The tail of a 15 g toy bird tilts by hand to trim its flight; this piece is the tail's root. Distances are aft and up from the trim pivot, square to the tail's skin.

- Pivot: 1 mm pin, round a fixed eye 6.0 mm long.
- Settings: five, 5 degrees apart, with stops beyond the outer ones. A sprung tooth with 45 degree flanks presses upward, 11 mm below the pivot, on a bar 1.8 mm long fore and aft and 8 mm wide.
- Skin: underside 1.6 up, starting 4 aft.
- Keel: 1.4 mm square tube, axis 0.2 up, starting 4 aft.
- Two 0.7 mm edge rods against the skin, starting 22.7 either side and 5.8 aft, splayed 19 degrees.
- Fin: 1.5 mm foam under the keel.
- Load: 2 N on the rear edge, 94 aft.
- 50,000 a year, handled by children.

Pressed against a stop, 2 N at 94 mm becomes about 17 N at the 11 mm radius. That force has to travel from the keel to the stops, so the piece is built round this path, in moulded nylon.

The keel sits in a closed socket 10 mm deep. Its bending moment there is 2 x 80 = 160 N mm, which a socket this long turns into about 24 N at each end. The socket runs into a web 1.1 mm thick that ties two cheeks together and stiffens them against a pinch.

Each cheek is 0.9 mm thick at the skin and, with its draft, about 0.7 mm at its lower edge, which has five notches, 0.4 mm deep with 45 degree flanks to suit the tooth, so it holds alike both ways. Horns past the outer notches meet the tooth's bar as stops.

A cross bar, 2.3 x 1.9 mm, reaches out to grooved seats for the edge rods. The grooves open toward the skin, so rods drop in from above. Jaws under the keel's socket take the fin in a slot 0.05 mm wider than its foam, where glue holds it.

CAD program (build123d, mm):

```python
"""Tail mount. The tail's root: a socket for the keel, a bar with seats for the rods, jaws for the fin, and a fork whose cheeks are notched for the pawl and end in its stops."""

import math
from build123d import *

def sin(degrees):
    return math.sin(math.radians(degrees))


def cos(degrees):
    return math.cos(math.radians(degrees))


def tan(degrees):
    return math.tan(math.radians(degrees))


def polar(radius, degrees, about=(0, 0)):
    return (about[0] + radius * cos(degrees), about[1] + radius * sin(degrees))


FINE_TIGHT = 0.03  # on the knurl of the 1 mm pin
GLUE = 0.05
SEAT_PLAY = 0.1  # round what is glued into a hard socket
DRAFT = 0.75
LEAD_IN, LEAD_IN_FLARE = 0.3, 0.2
SHORT_PIN = (1, 8, 2, 0.4)
TAIL_WIDTH, TAIL_LENGTH, TAIL_ROOT, TAIL_FRONT = 110, 90, 48, 4
SKIN_Z, TAIL_ROD_D, ROD_INSET = 1.6, 0.7, 1.8
KEEL = 1.4
KEEL_SOCKET = 10
SEAT_W, SEAT_T, SEAT_LENGTH = 2.1, 1.45, 6  # the grooved seats of the tail rods
TRIM, TRIM_STEP, SECTOR_R, NOTCH, NOTCH_FLANK = 10, 5, 11, 0.4, 45
ROOT_BAR_W, ROOT_BAR_T = 2.3, 1.9  # takes the twist of the edge rods
FORK_WEB_T, FORK_WEB_DEPTH = 1.1, 10  # ties the cheeks together against a pinch, and runs into the root bar
PAWL_PRELOAD = 0.2  # the tooth is moulded so far past the bottom of its notch
CHEEK_T, CHEEK_DRAFT, STOP_W, STOP_REACH = 0.9, 0.5, 1.5, 1.7
TOOTH_BAR = (1.8, 1.3)
SHEET = 1.5
JAWS_DEPTH = 2.5
FORK_HALF = SHORT_PIN[1] / 2  # half the fork's width, which is the pin's length
SPLAY = math.degrees(math.atan2((TAIL_WIDTH - TAIL_ROOT) / 2, TAIL_LENGTH))
EDGE_FOOT = (TAIL_ROOT / 2 - ROD_INSET / cos(SPLAY) + ROD_INSET * tan(SPLAY), TAIL_FRONT + ROD_INSET)
EDGE_FEET = [((side * EDGE_FOOT[0], EDGE_FOOT[1]), 90 - side * SPLAY) for side in (1, -1)]
KEEL_Z, KEEL_SEAT = SKIN_Z - TAIL_ROD_D - KEEL / 2, KEEL + SEAT_PLAY
KEEL_SLEEVE = 2 * (SKIN_Z - KEEL_Z)
ROOT_BAR_Y, JAWS_END = TAIL_FRONT + 0.3, TAIL_FRONT + KEEL_SOCKET


def hole(at, diameter, mouth, end):
    """A cored hole along Z, with a lead-in at its mouth."""
    r, way = diameter / 2, math.copysign(LEAD_IN, end - mouth)
    with BuildPart() as pin:
        with BuildSketch(Plane.XZ):
            Polygon((0, mouth), (r + LEAD_IN_FLARE, mouth), (r, mouth + way), (r, end), (0, end), align=None)
        revolve(axis=Axis.Z)
    return Pos(at) * pin.part


def square_hole(size, mouth, end):
    """The seat of a square tube along Z, with a lead-in at its mouth."""
    with BuildPart() as pin:
        for height, flare in ((mouth, LEAD_IN_FLARE), (mouth + math.copysign(LEAD_IN, end - mouth), 0), (end, 0)):
            with BuildSketch(Plane.XY.offset(height)):
                Rectangle(size + 2 * flare, size + 2 * flare)
        loft(ruled=True)
    return pin.part


BAR_TOP = -SECTOR_R - 0.15


def groove(start, angle, length):
    """The seat of a tail rod, open at the top, which is z = 0."""
    with BuildPart() as seat:
        with BuildSketch(Plane((*start, 0), x_dir=(-sin(angle), cos(angle), 0), z_dir=(cos(angle), sin(angle), 0))):
            with Locations((0, -TAIL_ROD_D / 2)):
                Circle((TAIL_ROD_D + SEAT_PLAY) / 2)
                Rectangle(TAIL_ROD_D + SEAT_PLAY, TAIL_ROD_D, align=(Align.CENTER, Align.MIN))
        extrude(amount=length)
    return seat.part


def keel_seat():
    return Pos(0, 0, KEEL_Z) * Rot(-90, 0, 0) * square_hole(KEEL_SEAT, JAWS_END, TAIL_FRONT)


def trim_bore():
    return Rot(0, 90, 0) * hole((0, 0), SHORT_PIN[0] - FINE_TIGHT, FORK_HALF, -FORK_HALF)


keel_under, jaw = SKIN_Z - KEEL_SLEEVE, (SHEET + GLUE) / 2
stop = TRIM + math.degrees(math.atan2(TOOTH_BAR[0] / 2, PAWL_PRELOAD - BAR_TOP))
horn, half = SECTOR_R + STOP_REACH, SECTOR_R * sin(stop) + STOP_W
with BuildPart() as cheek:
    with BuildSketch(Plane.YZ.offset(FORK_HALF - CHEEK_T)):
        with BuildLine():
            fore, aft = ([polar(SECTOR_R, -90 + side * stop), polar(horn, -90 + side * stop), (side * half, -horn * cos(stop))] for side in (-1, 1))
            Polyline(*aft, (half + 0.1, -4), (ROOT_BAR_Y + ROOT_BAR_W - 0.2, SKIN_Z - ROOT_BAR_T), (ROOT_BAR_Y + ROOT_BAR_W - 0.1, SKIN_Z), (-half - 0.15, SKIN_Z), *fore[::-1])
            ThreePointArc(fore[0], (0, -SECTOR_R), aft[0])
        make_face()
        with PolarLocations(SECTOR_R - NOTCH, 2 * TRIM // TRIM_STEP + 1, -90 - TRIM, 2 * TRIM, endpoint=True):
            Polygon((0, 0), *[(NOTCH + 0.02, side * (NOTCH + 0.02) * tan(NOTCH_FLANK)) for side in (-1, 1)], align=None, mode=Mode.SUBTRACT)
    extrude(amount=CHEEK_T)
    draft(cheek.faces().filter_by(Plane.YZ), Plane.XY.offset(SKIN_Z), -CHEEK_DRAFT)
with BuildPart() as mount:
    with BuildSketch(Plane.XY.offset(SKIN_Z)):
        with Locations((0, ROOT_BAR_Y)):
            Rectangle(2 * EDGE_FOOT[0] - SEAT_W / 2, ROOT_BAR_W, align=(Align.CENTER, Align.MIN))
    extrude(amount=-ROOT_BAR_T, taper=DRAFT)
    with BuildSketch(Plane.XY.offset(SKIN_Z)):
        for foot, angle in EDGE_FEET:
            with Locations(Location(polar(SEAT_LENGTH / 2 - 0.6, angle, foot), angle)):
                RectangleRounded(SEAT_LENGTH + 1.2, SEAT_W, 0.4)
    extrude(amount=-SEAT_T)
    with BuildSketch(Plane.XY.offset(SKIN_Z)):
        with Locations((0, half - 0.3)):
            Rectangle(2 * FORK_HALF - CHEEK_T, FORK_WEB_T)
    extrude(amount=-FORK_WEB_DEPTH, taper=CHEEK_DRAFT)
    add(cheek.part)
    add(mirror(cheek.part, Plane.YZ, mode=Mode.PRIVATE))
    # The keel's socket, and under it the jaws, which run forward to the fork's web
    with BuildSketch(Plane.XZ.offset(-JAWS_END)):
        with Locations((0, SKIN_Z)):
            Rectangle(KEEL_SLEEVE + 0.3, KEEL_SLEEVE + JAWS_DEPTH, align=(Align.CENTER, Align.MAX))
        slot = [(jaw, keel_under), (jaw, keel_under - JAWS_DEPTH + LEAD_IN), (jaw + LEAD_IN_FLARE, keel_under - JAWS_DEPTH)]
        Polygon(*[(-x, z) for x, z in slot], *slot[::-1], align=None, mode=Mode.SUBTRACT)
    extrude(amount=JAWS_END - half + 0.4)
    add(keel_seat(), mode=Mode.SUBTRACT)
    for foot, angle in EDGE_FEET:
        add(Pos(0, 0, SKIN_Z) * groove(foot, angle, SEAT_LENGTH + 1), mode=Mode.SUBTRACT)
    add(trim_bore(), mode=Mode.SUBTRACT)

result = mount.part
```
